Design the cover for the cable channel of a small fan motor. It must go on without tools and help to hold the cable against a 30 N pull.

Take the channel's rim as height zero and measure outward from the motor axis. The channel narrows from 17.5 mm wide at 30.5 mm out to 10 mm at 53, with 1.2 mm walls. On each side, at 39.5 and 48.5 mm, is a catch 1.3 mm wide whose underside lies 6 mm below the rim and stands 0.9 mm proud. The 6 mm cable runs 4.2 mm below the rim, through forks at 34.5, 40 and 45.5 mm; the middle fork is 1.8 mm to one side. A rubber neck of 7.3 mm surrounds the cable from 50.5 to 53 mm. It sits in a slot in the channel's end wall, open to the rim and 7.3 mm wide there. At the root, the motor housing's lip has a 61.6 mm bore and ends 1.7 mm above the rim; drips run down it. The lip comes down from above once the cover is on. Inside it stands the housing's rear wall, 61 mm across, which is open between the channel's walls; behind that gap is the stator, 58 mm across. Expect -30 to +40 C. 100,000 a year.

Four loops snap over the catches. Each must spring out 0.5 mm over a length of 6.2 mm at 1.2 mm thickness, a strain of 1.5 x 1.2 x 0.5 / 6.2² = 2.3%. Unfilled PA6 V0 takes that; a glass-filled grade would be close to breaking. Windows in the loops let the two mould halves meet there, so no slides are needed.

Two ribs reach 1.8 mm below the rim, midway between the forks. The sheath's top is at 1.2 mm, so they bite 0.6 mm into it and keep it down in its kink.

A curved dam, 5.2 mm high, rises behind the housing's lip with 0.3 mm to spare and turns drips away. The same lip then traps the lid's root. At the tip, a tongue with a round cut-out closes over the rubber neck.

The model, in FreeCAD:

```python
"""Nose lid. Snaps over the cable channel with four loops, and presses the cable down in its forks.
The underside of its plate lies on the channel's rim, at z = 0; only NOSE_RIM and CABLE_Z count from the middle of the stator."""

from math import cos, radians, tan
import FreeCAD as App
import Part
from FreeCAD import Vector

DRAFT, FINE_DRAFT, SHUT_OFF = 1, 0.5, 3
HOUSING_R = 30.5
NOSE_ROOT, NOSE_TIP, NOSE_HALF, NOSE_TAPER = 26, 53, 5, 9.5
NOSE_RIM, NOSE_DEPTH, NOSE_WALL, NOSE_END_WALL = -6.7, 8.4, 1.2, 2.5
CABLE_D, CABLE_Z = 6, NOSE_RIM - NOSE_DEPTH / 2
LATCH_X, LATCH_W, LATCH_T, LATCH_BAR, LATCH_PLAY = (39.5, 48.5), 3.5, 1.2, 1.2, 0.1
CATCH_DROP = 6
WINDOW_W = 1.7
WINDOW_DROP = CATCH_DROP + 0.2
LATCH_DROP = WINDOW_DROP + LATCH_BAR
DAM_R, DAM_T, DAM_H, LID_PLAY = 29.4, 1.1, 5.2, 0.3  # the lid's root rises behind the lip and turns drips away
NECK_D = 7.3
TONGUE_T = 1
COLLAR_X = NOSE_TIP - NOSE_END_WALL
LID_EDGE = 0.8
JAW_X = (34.5, 40, 45.5)
KINK = 1.8  # the middle fork stands this far aside, so that the cable can neither slide nor turn
PRESSER_T, PRESSER_W, PRESSER_BITE = 1.2, 8, 0.6  # the lid's ribs bear on the sheath between the forks

UP = Vector(0, 0, 1)


def lean(height, angle=DRAFT):
    return height * tan(radians(angle))


def polygon(points):
    return Part.Face(Part.makePolygon(points + points[:1]))


def frustum(base, end):
    """A solid with flat sides between two outlines."""
    sides = [[base[i - 1], base[i], end[i], end[i - 1]] for i in range(len(base))]
    return Part.makeSolid(Part.makeShell([polygon(points) for points in [base, end] + sides]))


def rectangle(length, width, z=0):
    x, y = length / 2, width / 2
    return [Vector(-x, -y, z), Vector(x, -y, z), Vector(x, y, z), Vector(-x, y, z)]


def block(length, width, height, angle=DRAFT):
    """A block that stands on the origin, or hangs from it, and narrows away from it."""
    loss = 2 * lean(abs(height), angle)
    return frustum(rectangle(length, width), rectangle(length - loss, width - loss, height))


def nose_half(x):
    return NOSE_HALF + lean(NOSE_TIP - x, NOSE_TAPER)


def nose_plan(grow=0, z=0):
    """The nose seen from above, its sides moved out by grow."""
    side = grow / cos(radians(NOSE_TAPER))
    root, tip = nose_half(NOSE_ROOT) + side, nose_half(NOSE_TIP) + side
    return [
        Vector(NOSE_ROOT, -root, z),
        Vector(NOSE_TIP, -tip, z),
        Vector(NOSE_TIP, tip, z),
        Vector(NOSE_ROOT, root, z),
    ]


def on_nose(*stations):
    """Places on both sides of the nose, with the angles that make y point out."""
    return [
        (Vector(x, side * nose_half(x), 0), 90 - side * (90 + NOSE_TAPER))
        for x in stations
        for side in (1, -1)
    ]


tongue, foot = NOSE_DEPTH / 2 - 2, LATCH_PLAY + lean(LATCH_DROP, SHUT_OFF)
latch_profile = polygon([
    Vector(-LATCH_W, -1, 0),
    Vector(-LATCH_W, LATCH_PLAY, 0),
    Vector(-LATCH_W, foot, -LATCH_DROP),
    Vector(-LATCH_W, foot + LATCH_T, -LATCH_DROP),
    Vector(-LATCH_W, LATCH_PLAY + LATCH_T, NOSE_WALL),
    Vector(-LATCH_W, -1, NOSE_WALL),
]).extrude(Vector(2 * LATCH_W, 0, 0))
shoulder = Vector(0, LATCH_PLAY + LATCH_T, NOSE_WALL)
latch_profile = latch_profile.makeFillet(
    0.8, [e for e in latch_profile.Edges if (e.CenterOfMass - shoulder).Length < 1e-4]
)
latch = (
    block(LATCH_W + 2 * lean(LATCH_DROP, FINE_DRAFT), 4 * LATCH_T, LATCH_DROP + NOSE_WALL, FINE_DRAFT)
    .translated(Vector(0, 0, -LATCH_DROP))
    .common(latch_profile)
)
window = block(
    WINDOW_W + 2 * lean(WINDOW_DROP, FINE_DRAFT), 2 * LATCH_T + 0.4, -WINDOW_DROP - NOSE_WALL, FINE_DRAFT
).translated(Vector(0, LATCH_T, NOSE_WALL))

# a ring that thins toward its top, cut to the width of the nose
dam = polygon([
    Vector(0, DAM_R, 0),
    Vector(0, DAM_R + DAM_T, 0),
    Vector(0, DAM_R + DAM_T - lean(DAM_H), DAM_H),
    Vector(0, DAM_R + lean(DAM_H), DAM_H),
]).revolve(Vector(0, 0, 0), UP, 360)
dam_side = -NOSE_WALL - LID_PLAY
dam = dam.common(frustum(nose_plan(dam_side), nose_plan(dam_side - lean(DAM_H), DAM_H)))

# the plate clears the housing, except for a neck that reaches the dam
clearance = Part.makeCylinder(HOUSING_R + LID_PLAY, NOSE_WALL).cut(
    polygon(nose_plan(-NOSE_WALL - 2 * LID_PLAY)).extrude(UP * NOSE_WALL)
)
lid = (
    polygon(nose_plan(LATCH_PLAY))
    .extrude(UP * NOSE_WALL)
    .cut(clearance)
    .cut(Part.makeCylinder(DAM_R + DAM_T / 2, NOSE_WALL))
)
rim = [
    e for e in lid.Edges
    if abs(e.CenterOfMass.z - NOSE_WALL) < 1e-4 and e.CenterOfMass.x > JAW_X[0]
]
lid = lid.makeFillet(LID_EDGE, rim).fuse(dam)

for position, angle in on_nose(*LATCH_X):
    lid = lid.fuse(latch.rotated(Vector(0, 0, 0), UP, angle).translated(position))
    lid = lid.cut(window.rotated(Vector(0, 0, 0), UP, angle).translated(position))

lid = lid.fuse(
    block(TONGUE_T, NECK_D - 0.2, -tongue).translated(Vector(COLLAR_X + TONGUE_T / 2, 0, 0))
)
lid = lid.cut(
    Part.makeCylinder(
        NECK_D / 2 - 0.05,
        2 * NOSE_END_WALL,
        Vector(COLLAR_X + NOSE_END_WALL, 0, CABLE_Z - NOSE_RIM),
        Vector(-1, 0, 0),
    )
)
presser = block(PRESSER_T, PRESSER_W, CABLE_Z + CABLE_D / 2 - PRESSER_BITE - NOSE_RIM)
for x in ((JAW_X[0] + JAW_X[1]) / 2, (JAW_X[1] + JAW_X[2]) / 2):
    lid = lid.fuse(presser.translated(Vector(x, KINK / 2, 0)))

result = lid.removeSplitter()
Part.show(result)
```
